This fork at the end of a robot's forearm carries a tilting head 128 mm wide. From the tilt axis, the forearm's face lies 290 mm behind, with a spigot of 89.96 by 5 mm, eight M8 screws on a 124 mm circle and a dowel 62 mm off centre; the head sweeps 96 mm backward and is held on one side by a reducer with an 85.96 mm spigot and ten M5 screws on a 95 mm circle, its flange 88 mm from the middle, on the other by a 70 x 90 x 10 mm bearing that starts 71 mm from it and whose outer ring floats. Its motor, 60 mm square and 128 long, lies crosswise 190 mm behind the axis on a plate of 76 by 112 mm (M5 screws 16 mm behind the motor's axis and 24 mm ahead of it, 47 mm above and below) and drives the reducer by an outside belt. Cables come through the forearm's 74 mm bore; on the bearing's side, two clips hold the couplings of the head's cables, with M6 screws 180 mm behind the tilt axis and 45 mm above and below it. A 6 mm gauge in the front tip of the reducer's cheek sets the tilt to zero. The forearm's face sees 550 N m, mist must stay out, and 300 are built yearly.

The body is a hollow box that opens into two cheeks, a shape for a sand core. A356 keeps it light at the end of the arm.

The cheeks stand 134 mm apart, which leaves 3 mm on each side of the head, and are 176 mm over their outsides. The fork's root lies 104 mm behind the axis, 8 mm clear of the head's sweep. Each outside is a flat oval of 340 by 150 mm, so one cover closes over belt and pulleys and another over the cables.

Both seats of the tilt axis are bored in one set-up and held in line within 0.03 mm. The bearing's seat is 0.02 mm oversize so that its ring can float. Windows of 108 by 76 mm on both sides let the motor in and the core out; the threads for its plate lie above and below the window. Bending pulls each M8 screw at the forearm with only 2.2 kN.

The model, in CadQuery:

```python
"""Wrist body."""

import math
import cadquery as cq

FOREARM_LENGTH = 1010  # elbow's axis to the tilt axis, which is x = 0 here
DRAFT = 1.2
RING_PLAY = 0.02
LEAD_IN = 0.8
RIM_CHAMFER = 1
DOWEL_D, DOWEL_LENGTH = 6, 16
GAUGE = 6  # width of the slots and holes that take the gauge which sets each axis to zero
PITCHES = {4: 0.7, 5: 0.8, 6: 1, 8: 1.25}


def polar(radius, angle):
    return radius * math.cos(math.radians(angle)), radius * math.sin(math.radians(angle))


def circle(count, diameter, start=0):
    """The spots of a bolt circle."""
    return [polar(diameter / 2, start + 360 * k / count) for k in range(count)]


def grid(xs, ys):
    return [(x, y) for x in xs for y in ys]


def tapped(body, place, spots, d, depth):
    pitch = PITCHES[d]
    core = round(d - pitch + 1e-3, 1)
    return body.copyWorkplane(cq.Workplane(place)).pushPoints(spots).cboreHole(core, d, depth, depth + 3 * pitch)


def bored(body, place, d, depth):
    """A bore with a lead-in chamfer."""
    tool = (
        cq.Workplane("XZ")
        .polyline([(0, -depth), (d / 2, -depth), (d / 2, -LEAD_IN), (d / 2 + LEAD_IN + 0.5, 0.5), (0, 0.5)])
        .close()
        .revolve(360, (0, 0), (0, 1))
    )
    return body.cut(cq.Workplane(obj=tool.val().moved(place.location)))


TUBE_BORE = 74
TUBE_SPIGOT = 90
TUBE_END = 720
TUBE_FRONT_FLANGE_D = 146
TUBE_FRONT_SPOTS = circle(8, 124, 22.5)
TUBE_FRONT_DOWEL = (-62, 0)
WRIST_REAR, WRIST_FLANGE_T = TUBE_END - FOREARM_LENGTH, 23
OVAL_R, OVAL_SPAN, CHEEK_IN, CHEEK_OUT, FORK_ROOT = 75, 190, 67, 88, -104
WRIST_ROWS = [(-268, 140, 140, 69), (-240, 154, 132, 50), (-205, 166, 126, 28), (-150, 168, 120, 16), (-60, 168, 110, 14)]  # x, width, height, corner
WRIST_WINDOW = (-176, 108, 76)  # x, length, height
COUPLING_SPOTS = [(-180, -45), (-180, 45)]
OVAL_SCREW_R = 67
OVAL_SPOTS = [(x + dx, dy) for x, middle in ((0, 0), (-OVAL_SPAN, 180)) for dx, dy in (polar(OVAL_SCREW_R, middle + a) for a in (-90, -30, 30, 90))]
OVAL_SPOTS += grid([-OVAL_SPAN / 2], (-OVAL_SCREW_R, OVAL_SCREW_R))
NEAR_CHEEK = cq.Plane((0, -CHEEK_OUT, 0), (1, 0, 0), (0, -1, 0))
FAR_CHEEK = cq.Plane((0, CHEEK_OUT, 0), (1, 0, 0), (0, 1, 0))
WRIST_FACE = cq.Plane((WRIST_REAR, 0, 0), (0, 0, -1), (-1, 0, 0))
WAVE_BODY = 86
WAVE_CIRCLE = 95
BEARING_5 = (70, 90, 10)
MOTOR_PLATE_SPOTS = grid((-OVAL_SPAN - 16, -OVAL_SPAN + 24), (-47, 47))


def rounded(width, height, corner):
    return cq.Sketch().rect(width, height).vertices().fillet(corner)


def fork_gap(root, half_width):
    """The room between the cheeks, with draft from the middle plane."""
    return (
        cq.Workplane("XY", origin=(root + 300, 0, 0))
        .placeSketch(rounded(600, 2 * half_width, 36))
        .extrude(80, taper=-DRAFT)
        .mirror("XY", union=True)
    )


def is_seam(edge):
    """The seams between the block and the cheeks, above and below."""
    c = edge.Center()
    return -218 < c.x < -85 and 67.5 < abs(c.y) < 69 and 40 < abs(c.z) < 70


def wrist_skin():
    cheeks = (
        cq.Workplane("XZ", origin=(-OVAL_SPAN / 2, CHEEK_OUT, 0))
        .slot2D(OVAL_SPAN + 2 * OVAL_R, 2 * OVAL_R)
        .extrude(2 * CHEEK_OUT)
        .cut(fork_gap(WRIST_REAR - 100, CHEEK_IN))
    )
    rows = [
        rounded(width, height, corner).reset().wires().val().moved(cq.Plane.named("YZ", (x, 0, 0)).location)
        for x, width, height, corner in WRIST_ROWS
    ]
    block = cq.Workplane(obj=cq.Solid.makeLoft(rows)).cut(fork_gap(FORK_ROOT, CHEEK_IN + 4))
    flange_front = WRIST_REAR + WRIST_FLANGE_T
    flange = (
        cq.Workplane("XY")
        .polyline([
            (WRIST_REAR, 0),
            (WRIST_REAR, TUBE_FRONT_FLANGE_D / 2),
            (flange_front, TUBE_FRONT_FLANGE_D / 2),
            (flange_front + 14, 66),
            (flange_front + 14, 0),
        ])
        .close()
        .revolve(360, (0, 0), (1, 0))
    )
    skin = cheeks.union(block).edges().filter(is_seam).fillet(3).union(flange)
    for side in ("<Y", ">Y", "<X"):
        skin = skin.faces(side).edges().chamfer(RIM_CHAMFER)
    return skin


def wrist_room():
    """The core of the motor room, running out through both windows and the flange."""
    x, length, height = WRIST_WINDOW
    room = cq.Workplane("XY", origin=(-178, 0, 0)).box(128, 2 * CHEEK_IN - 6, 100).edges().fillet(26)
    windows = (
        cq.Workplane("XZ", origin=(x, CHEEK_OUT + 30, 0))
        .placeSketch(rounded(length, height, 8))
        .extrude(2 * (CHEEK_OUT + 30))
    )
    bore = cq.Workplane("YZ", origin=(WRIST_REAR - 30, 0, 0)).circle(TUBE_BORE / 2).extrude(x - WRIST_REAR + 30)
    return room.union(windows).union(bore)


wrist = wrist_skin().cut(wrist_room())

# near cheek
wrist = bored(wrist, NEAR_CHEEK, WAVE_BODY, CHEEK_OUT - CHEEK_IN + 0.5)
wrist = tapped(wrist, NEAR_CHEEK, circle(10, WAVE_CIRCLE), 5, 12)
wrist = tapped(wrist, NEAR_CHEEK, MOTOR_PLATE_SPOTS, 5, 13)
wrist = tapped(wrist, NEAR_CHEEK, OVAL_SPOTS, 4, 9)

# far cheek
wrist = bored(wrist, FAR_CHEEK, BEARING_5[1] + RING_PLAY, CHEEK_OUT - CHEEK_IN + 0.5)
wrist = tapped(wrist, FAR_CHEEK, OVAL_SPOTS, 4, 9)
wrist = tapped(wrist, FAR_CHEEK, COUPLING_SPOTS, 6, 12)

# rear flange
wrist = bored(wrist, WRIST_FACE, TUBE_SPIGOT, 6)
wrist = tapped(wrist, WRIST_FACE, TUBE_FRONT_SPOTS, 8, 19)
wrist = (
    wrist.copyWorkplane(cq.Workplane(WRIST_FACE))
    .pushPoints([TUBE_FRONT_DOWEL])
    .cboreHole(DOWEL_D - 0.2, DOWEL_D, DOWEL_LENGTH / 2, DOWEL_LENGTH / 2 + 0.6)
)

# gauge hole in the round front of the near cheek, started 0.5 outside it
wrist = (
    wrist.copyWorkplane(cq.Workplane("YZ", origin=(OVAL_R + 0.5, -(CHEEK_IN + CHEEK_OUT) / 2, 0)))
    .pushPoints([(0, 0)])
    .cboreHole(GAUGE - 0.2, GAUGE, GAUGE + 0.5, GAUGE + 0.6 + 0.5)
)

result = wrist
```
